At the end of a palletizing arm, grippers are changed by dealers, so the last turning part must offer a standard face.

- Tool side: ISO 9409-1-50-4-M6, that is four M6 threads on a 50 mm circle, a 31.5 mm recess and a 6 mm dowel hole on the same circle.
- Drive side: a reducer output ring 54 mm across, with twelve M3 threads on a 40 mm circle, the first in line with the tool dowel. A locating pin with a 2.5 mm shank stands on that circle, midway between two threads. Inside the ring turns the reducer's fast input shaft, 24 mm across, which stands 1 mm proud of the ring's face.
- A 12.01 mm steel tube, coaxial with the joint, is pressed in from the drive side and turns with the part.
- A gauge with two 3 mm pins, one in the joint's housing and one in this part's rim, sets the joint's zero.
- Load: 10 kg, centred 87 mm off the axis; 54 N m peak torque.
- Dry hall with cardboard dust. A felt ring, 54.4 mm inside and 63 mm outside, lies on the reducer's case, 3 mm below the output ring's face, and rubs on this part's underside.
- 120 a year.

Nearly every surface is round about one axis, so I turn it from 6061-T6 bar and drill the patterns afterwards.

The underside has a 54.02 mm pilot, 2 mm deep, that centres it on the reducer. The body is 72 mm across and steps to 63 mm at the tool face. The tube's seat is 11.97 mm, a 0.04 mm press.

Only eight of the twelve M3 screws are used. The one in line with the tool dowel would sit 5 mm from it, and its 6.2 mm counterbore would break into the dowel hole. Leaving out every third keeps the pattern even. At 3.5 kN each, which takes class 12.9, and 0.15 friction, eight screws hold 8 x 3,500 x 0.15 x 0.02 = 84 N m, above the 54 N m peak. Their heads lie 9 mm down, clear of any gripper. The M6 threads are blind and 13 mm deep.

The part in build123d (millimetres):

```python
"""Tool flange. ISO 9409-1-50-4-M6. Z = 0 is the reducer's seat in the housing; the face of its output ring is at Z = 20, and the tool face at Z = 48."""

from build123d import *

CLEAR = {3: 3.4, 4: 4.5, 5: 5.5, 6: 6.6, 8: 9, 10: 11, 12: 13.5}  # clearance holes, ISO 273
CAP_HEAD = {3: 5.5, 4: 7, 5: 8.5, 6: 10, 8: 13, 10: 16, 12: 18}  # ISO 4762
G14 = 13.16  # G1/4 pipe thread, ISO 228
PITCH = {3: 0.5, 4: 0.7, 5: 0.8, 6: 1, 8: 1.25, 10: 1.5, 12: 1.75, 16: 2, 18: 1, 20: 1.5, 22: 1.5, 32: 1.5, G14: 1.337}
SLIP = 0.04
PRESS, REAMED = 0.04, 0.02  # interference on a turned seat; a dowel's hole is this much under or over size
LEAD = 0.5  # lead-in chamfer
BELOW = (Align.CENTER, Align.CENTER, Align.MAX)
UP = (0, 0, 1)
DOWN = (0, 0, -1)
RIGHT = (1, 0, 0)
PILOT = 2
ZERO_D, ZERO_DEEP, ZERO_AT = 3, 5, 135  # a two-pin gauge in housing and output flange sets a joint's zero
ENCODER_T = 5
HEAD_T = 6
ENCODER_PLATE_T = 5
BOARD_PCD, BOARD_POSTS, POST_H, LONG_POST_H, TALL_POST_H = 69, (70, 135, 225, 290), 20, 22, 32
WAVE_H = 1.4  # working height of the wave washer behind the rotor's bearing


class Wide:
    """The coupling of the large joints: a spigot in a socket, with radial screws under a band"""
    D, DEPTH, BORE, BAND, SCREW, COUNT = 104, 18, 84, 20, 5, 12


class Narrow:
    """The coupling of the forearm and wrist"""
    D, DEPTH, BORE, BAND, SCREW, COUNT = 76, 14, 58, 13, 4, 8


class Large:
    """Base and shoulder joint. Z points to the output from the reducer's seat, X along the branch."""
    NAME, COUPLING, BRANCH = "Large", Wide, Wide
    OD, LENGTH, BRANCH_D, BRANCH_Z, BRANCH_X, BRANCH_SCREW = 156, 180, 132, -70, 110, 20
    RIM_D, COVER_D, COLLAR_D, FLANGE_D, OUT = 148, 120, 154, 132, 33
    # Strain wave unit, size 32, and all that follows
    GEAR, GEAR_D, GEAR_T, GEAR_PCD, GEAR_M, GEAR_SCREW, BODY_D, BODY_Z = 32, 147, 11, 132, 5, 30, 115, -32.5
    OUT_D, OUT_Z, OUT_PCD, OUT_M, OUT_SCREW = 97, 25, 72, 5, 16
    IN_D, IN_Z, IN_PCD, IN_M, HOLLOW_D, HOLLOW_BORE = 54, -39.5, 45, 4, 44, 36
    SEAT, CUP_PCD, CUP_M, CUP_SCREW, CUP_FLOOR, CUP_END = 16, 132, 4, 16, -80, -90
    MOTOR_D, STACK, GAP_D, ROTOR_BORE, HUB = 100, 25, 75, 62, 30
    BEARING, SHAFT_D, SHAFT_BORE, RACE_D, BEARING_D, BEARING_W = 6805, 25, 22, 28.8, 37, 7
    BRAKE_D, BRAKE_H, BRAKE_PCD, BRAKE_M, BRAKE_SCREW = 96, 22, 86, 4, 35
    TUBE_D, TUBE_WALL, TUBE_BEARING, TUBE_SEAT, TUBE_RACE, TUBE_BEARING_D, TUBE_BEARING_W = 20.637, 1.6, 6804, 20, 23.8, 32, 7
    WALL, ENCODER_D, OUT_PIN, OUT_SHANK, OUT_PIN_L, WAVE, LEAD_D, LANE = 6, 40, 6, 4, 16, (30.6, 36.6, 0.4), 2.2, 64
    RATIO, EFFICIENCY, GEAR_LASTING, GEAR_PEAK = 120, 0.75, 281, 459  # high-torque series: its limits for average and for repeated peak torque, N m
    TORQUE, PER_AMP, AMPS, WATTS, BRAKE, SPEED = 3.4, 0.16, 29, 850, 5, 120
    GRAMS = dict(case=3060, output=900, input=400, stack=430, windings=250, rotor=260, brake=620, disc=45, hub=35)


class Medium:
    """Elbow joint."""
    NAME, COUPLING, BRANCH = "Medium", Wide, Wide
    OD, LENGTH, BRANCH_D, BRANCH_Z, BRANCH_X, BRANCH_SCREW = 130, 148, 120, -64, 90, 16
    RIM_D, COVER_D, COLLAR_D, FLANGE_D, OUT = 124, 100, 124, 120, 28
    # Strain wave unit, size 25, and all that follows
    GEAR, GEAR_D, GEAR_T, GEAR_PCD, GEAR_M, GEAR_SCREW, BODY_D, BODY_Z = 25, 115, 9, 102, 4, 25, 90, -27.5
    OUT_D, OUT_Z, OUT_PCD, OUT_M, OUT_SCREW = 76, 21, 57, 4, 14
    IN_D, IN_Z, IN_PCD, IN_M, HOLLOW_D, HOLLOW_BORE = 42, -33.5, 35.5, 3, 35, 29
    SEAT, CUP_PCD, CUP_M, CUP_SCREW, CUP_FLOOR, CUP_END = 14, 106, 4, 16, -63, -73
    MOTOR_D, STACK, GAP_D, ROTOR_BORE, HUB = 85, 16, 63, 51, 20
    BEARING, SHAFT_D, SHAFT_BORE, RACE_D, BEARING_D, BEARING_W = 6805, 25, 22, 28.8, 37, 7
    BRAKE_D, BRAKE_H, BRAKE_PCD, BRAKE_M, BRAKE_SCREW = 76, 19, 66, 4, 30
    TUBE_D, TUBE_WALL, TUBE_BEARING, TUBE_SEAT, TUBE_RACE, TUBE_BEARING_D, TUBE_BEARING_W = 20.637, 1.6, 6804, 20, 23.8, 32, 7
    WALL, ENCODER_D, OUT_PIN, OUT_SHANK, OUT_PIN_L, WAVE, LEAD_D, LANE = 4, 40, 5, 4, 14, (30.6, 36.6, 0.4), 2, 54.5
    RATIO, EFFICIENCY, GEAR_LASTING, GEAR_PEAK = 120, 0.75, 140, 217  # high-torque series, N m
    TORQUE, PER_AMP, AMPS, WATTS, BRAKE, SPEED = 1.7, 0.16, 15, 430, 2.5, 120
    GRAMS = dict(case=1428, output=420, input=200, stack=202, windings=190, rotor=133, brake=340, disc=26, hub=31)


class Small:
    """Wrist and tool joint."""
    NAME, COUPLING, BRANCH = "Small", Narrow, Narrow
    OD, LENGTH, BRANCH_D, BRANCH_Z, BRANCH_X, BRANCH_SCREW = 100, 128, 92, -68, 64, 14
    RIM_D, COVER_D, COLLAR_D, FLANGE_D, OUT = 96, 76, 92, 92, 26
    # Strain wave unit, size 17, and all that follows
    GEAR, GEAR_D, GEAR_T, GEAR_PCD, GEAR_M, GEAR_SCREW, BODY_D, BODY_Z = 17, 84, 7, 74, 3, 20, 64, -28.5
    OUT_D, OUT_Z, OUT_PCD, OUT_M, OUT_SCREW = 54, 20, 40, 3, 12
    IN_D, IN_Z, IN_PCD, IN_M, HOLLOW_D, HOLLOW_BORE = 32, -35.5, 25.5, 3, 24, 19
    SEAT, CUP_PCD, CUP_M, CUP_SCREW, CUP_FLOOR, CUP_END = 10, 78, 3, 12, -60, -68
    MOTOR_D, STACK, GAP_D, ROTOR_BORE, HUB = 60, 10, 43, 33, 15
    BEARING, SHAFT_D, SHAFT_BORE, RACE_D, BEARING_D, BEARING_W = 6803, 17, 14, 19.9, 26, 5
    BRAKE_D, BRAKE_H, BRAKE_PCD, BRAKE_M, BRAKE_SCREW = 56, 16, 48, 3, 25
    TUBE_D, TUBE_WALL, TUBE_BEARING, TUBE_SEAT, TUBE_RACE, TUBE_BEARING_D, TUBE_BEARING_W = 12.7, 1.2, 6801, 12, 14.9, 21, 5
    WALL, ENCODER_D, OUT_PIN, OUT_SHANK, OUT_PIN_L, WAVE, LEAD_D, LANE = 4, 30, 3, 2.5, 10, (21.4, 25.6, 0.3), 1.8, 41.5
    RATIO, EFFICIENCY, GEAR_LASTING, GEAR_PEAK = 100, 0.65, 39, 54
    TORQUE, PER_AMP, AMPS, WATTS, BRAKE, SPEED = 0.5, 0.095, 9, 200, 0.6, 234
    GRAMS = dict(case=680, output=200, input=120, stack=68, windings=65, rotor=45, brake=160, disc=11, hub=19)


for s, standoff in ((Large, ("Tall standoff", TALL_POST_H)), (Medium, ("Long standoff", LONG_POST_H)), (Small, ("Standoff", POST_H))):
    s.STANDOFF, s.POST_H = standoff
    s.RATED = min(round(s.TORQUE * s.RATIO * s.EFFICIENCY), s.GEAR_LASTING)
    s.PEAK = min(round(s.AMPS * s.PER_AMP * s.RATIO * s.EFFICIENCY), s.GEAR_PEAK)
    s.STACK_Z = s.IN_Z - 4  # front of stator and rotor
    s.LEAD_Z = s.STACK_Z - s.STACK - 4.8  # where the motor's lead leaves its cup
    s.PLATE_Z = s.CUP_END - s.BRAKE_H  # front of the encoder plate
    s.HEAD_Z = s.PLATE_Z - ENCODER_PLATE_T
    s.BOARD_Z = s.HEAD_Z - s.POST_H  # 3 or more behind the cable tube's bearing
    s.TUBE_END = s.HEAD_Z - 2 * HEAD_T - s.TUBE_BEARING_W
    s.TUBE_BORE = s.TUBE_D - 2 * s.TUBE_WALL
    s.TUBE_FIT = s.TUBE_SEAT + 0.01  # k5 for its bearing; the output flange is pressed on the same size
    s.RING_Z = [s.HEAD_Z - k * HEAD_T - (HEAD_T + ENCODER_T) / 2 for k in (0, 1)]  # backs of the motor's and the output's encoder ring
    s.HEAD_X = 2 - s.ENCODER_D / 2  # the flat on the encoder plate against which the read heads lie
    s.WAVE_Z = s.CUP_FLOOR - s.BEARING_W - WAVE_H
    s.COLLAR_H = s.OUT_Z - PILOT - 0.5
    s.COLLAR_SEAT = s.COLLAR_H - s.GEAR_M - 1  # under the heads of the reducer's screws
    s.WEB_Z = s.OUT + 2  # top of the web in which the cable tube is pressed
    s.JOURNAL = s.SHAFT_D - SLIP  # for the brake's hub
    s.RING_BORE = (s.SHAFT_D - 1, s.TUBE_SEAT)  # of the motor's and the output's encoder ring, as they are bought
    s.RING_SEAT = [bore + PRESS for bore in s.RING_BORE]  # each ends at a shoulder
TOOL_D, TOOL_Z, TOOL_SEAT = 72, 48, 36
TOOL_PCD, TOOL_RECESS, TOOL_DOWEL = 50, 31.5, 6  # ISO 9409-1-50-4-M6


def half_section(*corners):
    """Half the section of a round piece, from corners (diameter, z); a third number chamfers that corner."""
    points = [Vector(c[0] / 2, c[1]) for c in corners]
    outline = []
    for k, corner in enumerate(corners):
        neighbours = (points[k - 1], points[(k + 1) % len(points)])
        outline += [points[k] + (n - points[k]).normalized() * corner[2] for n in neighbours] if corner[2:] else [points[k]]
    with BuildSketch(Plane.XZ) as section:
        with BuildLine():
            Polyline(*outline, close=True)
        make_face()
    return section.sketch


def facing(point, way, x=None):
    """A place at a point whose Z looks that way."""
    return Plane(point, x_dir=x, z_dir=way).location


def circle_of(pcd, count, z=0, start=0, way=UP):
    """Places on a bolt circle."""
    return [Rot(0, 0, start + 360 * k / count) * facing((pcd / 2, 0, z), way, RIGHT) for k in range(count)]


def drill(places, d, depth, start=0.25):
    """Holes that enter at these places, against their Z."""
    with Locations(*[place * Pos(0, 0, start) for place in places]):
        Cylinder(d / 2, depth + start, align=BELOW, mode=Mode.SUBTRACT)


def tap_blind(places, m, depth):
    """Blind threads, with the core hole that runs on under them."""
    drill(places, m, depth)
    drill(places, round(m - PITCH[m], 1), depth + 3 * PITCH[m])


def output_pin(s, z, way=UP):
    """Between two of the output's screws."""
    return circle_of(s.OUT_PCD, 1, z, 15, way)


def zero_holes(d, z, count):
    return [Rot(0, 0, ZERO_AT + 180 * k) * facing((d / 2, 0, z), RIGHT, UP) for k in range(count)]


def tool_screws(z):
    return [place for k, place in enumerate(circle_of(Small.OUT_PCD, 12, z)) if k % 3]


def output_corners(s):
    """The underside of an output flange, from the cable tube's seat outward."""
    return [(s.TUBE_FIT - PRESS, s.OUT_Z + 2, 0.2), (s.HOLLOW_D + 2, s.OUT_Z + 2), (s.HOLLOW_D + 2, s.OUT_Z), (s.OUT_D + 0.02, s.OUT_Z), (s.OUT_D + 0.02, s.OUT_Z - PILOT, 0.3)]


s, recess = Small, TOOL_Z - 6
with BuildPart() as flange:
    revolve(half_section(
        *output_corners(s), (TOOL_D, s.OUT_Z - PILOT, LEAD), (TOOL_D, TOOL_Z - 6, 1), (63, TOOL_Z - 6), (63, TOOL_Z, LEAD), (TOOL_RECESS, TOOL_Z, 0.3),
        (TOOL_RECESS, recess), (TOOL_RECESS - 2, recess), (TOOL_RECESS - 2, s.WEB_Z), (s.TUBE_FIT - PRESS, s.WEB_Z, 0.2)), Axis.Z)
    drill(tool_screws(TOOL_Z), CLEAR[s.OUT_M], TOOL_Z - s.OUT_Z)
    drill(tool_screws(TOOL_Z), CAP_HEAD[s.OUT_M] + 0.7, TOOL_Z - TOOL_SEAT)
    tap_blind(circle_of(TOOL_PCD, 4, TOOL_Z, 45), 6, 13)
    drill([Pos(0, TOOL_PCD / 2, TOOL_Z)], TOOL_DOWEL + REAMED, 9)
    drill(output_pin(s, s.OUT_Z, DOWN), s.OUT_SHANK - REAMED, s.OUT_PIN_L / 2 + 1.5)
    drill(zero_holes(TOOL_D, s.OUT_Z + PILOT, 2), ZERO_D + REAMED, ZERO_DEEP)

result = flange.part
```
